Background: each lift arm of a tractor's front hitch is moved by a hydraulic cylinder whose eye sits beside the arm. The cylinder's pin needs a second support on the eye's other side, and this part is that support. It turns with the arm. The datum is the hinge axis; x runs along the arm, y up.

- Hinge tube: 102 mm outside, passing through at (0, 0); it may be welded to.
- Cylinder pin: 40 mm at (285, 25).
- The arm's plate is 60 mm away. An M20 bolt with a spacer ties the two together at (360, 48).
- Load: half the cylinder's force, 51 kN when lifting and up to 64 kN when pressing down.
- Mud and stones from below.
- Twenty a year.

This is a lever in one plane, so it is a flat bar: S355, 30 mm thick, plasma cut. The tube hole is cut small and bored to 102.4 mm, so the bar slides along the tube to its place before welding; a plasma cut through 30 mm can taper by more than that 0.4 mm of play. The pin hole is reamed in line with the arm afterwards.

I size it as if the tie bolt did nothing. Then the full 64 kN bends the bar back to the tube: 64 × 0.225 = 14.4 kN m just ahead of the weld. The bar is about 164 mm deep there, which gives roughly 110 MPa.

It is deepest near the cylinder pin and rounds off behind the tube, where about 24 mm of metal is left round the hole. It ends 40 mm past the tie bolt's centre.

The tie bolt screws into an M20 thread in the bar, so no nut has to be held on the inner side.

CAD program (build123d, mm):

```python
"""Inner bar."""

import math
from build123d import *

ARM_PLATE = 30
ARM_BOLT = (360, 48)
ARM_EYE = (285, 25)
TUBE_D = 102
CUT = Mode.SUBTRACT


def level(z):
    """A horizontal plane: (u, v) is (x, y)."""
    return Plane.XY.offset(z)


def facing(origin, normal, x_dir=None):
    return Plane(origin, x_dir, normal) if x_dir else Plane(origin, z_dir=normal)


def path_edges(corners, closed):
    """Lines through corners, with tangent arcs where a corner has a radius."""
    points, runs = [Vector(*c[:2]) for c in corners], []
    for k, (corner, p) in enumerate(zip(corners, points)):
        if len(corner) > 2 and corner[2]:
            a, b = (points[k - 1] - p).normalized(), (points[(k + 1) % len(points)] - p).normalized()
            half, r = math.radians(a.get_angle(b)) / 2, corner[2]
            runs.append((p + a * r / math.tan(half), p + (a + b).normalized() * (r / math.sin(half) - r), p + b * r / math.tan(half)))
        else:
            runs.append((p,))
    edges = []
    for k, run in enumerate(runs):
        if len(run) == 3:
            edges.append(Edge.make_three_point_arc(*run))
        following = (k + 1) % len(runs)
        straight = runs[following][0] - run[-1]
        if (closed or following) and straight.length > 1e-6:
            assert straight.dot(points[following] - points[k]) > 0, f"radii overlap after {corners[k]}"
            edges.append(Edge.make_line(run[-1], runs[following][0]))
    return edges


def outline(corners, plane=Plane.XY):
    """The face inside an outline, on a plane."""
    turning = sum(a[0] * b[1] - a[1] * b[0] for a, b in zip(corners, corners[1:] + corners[:1]))
    return plane * Face(Wire(path_edges(corners if turning > 0 else corners[::-1], True)))


def prism(corners, plane, amount, mode=Mode.ADD, **options):
    extrude(outline(corners, plane), amount, mode=mode, **options)


def holes(d, plane, spots, depth, mode=CUT):
    """Round holes that go down from a plane."""
    add([Solid.make_cylinder(d / 2, depth, facing(plane.from_local_coords((*spot, -depth)), plane.z_dir, plane.x_dir)) for spot in spots], mode=mode)


def plate(corners, thickness, *bores):
    """A flat piece on z = 0, with through holes as (diameter, spots)."""
    with BuildPart() as flat:
        prism(corners, Plane.XY, thickness)
        for d, spots in bores:
            holes(d, level(thickness), spots, thickness)
    return flat.part


def arm_root():
    """The arm's corners about the pivot; the bar shares all but the first and last."""
    return [(385, 72), (275, 112, 150), (60, 82, 200), (-75, 72, 68), (-75, -72, 68), (220, -96, 300), (385, -76)]


result = plate([(400, 72, 25), *arm_root()[1:-1], (400, -76, 60)], ARM_PLATE, (TUBE_D + 0.4, [(0, 0)]), (40, [ARM_EYE]), (20, [ARM_BOLT]))
```
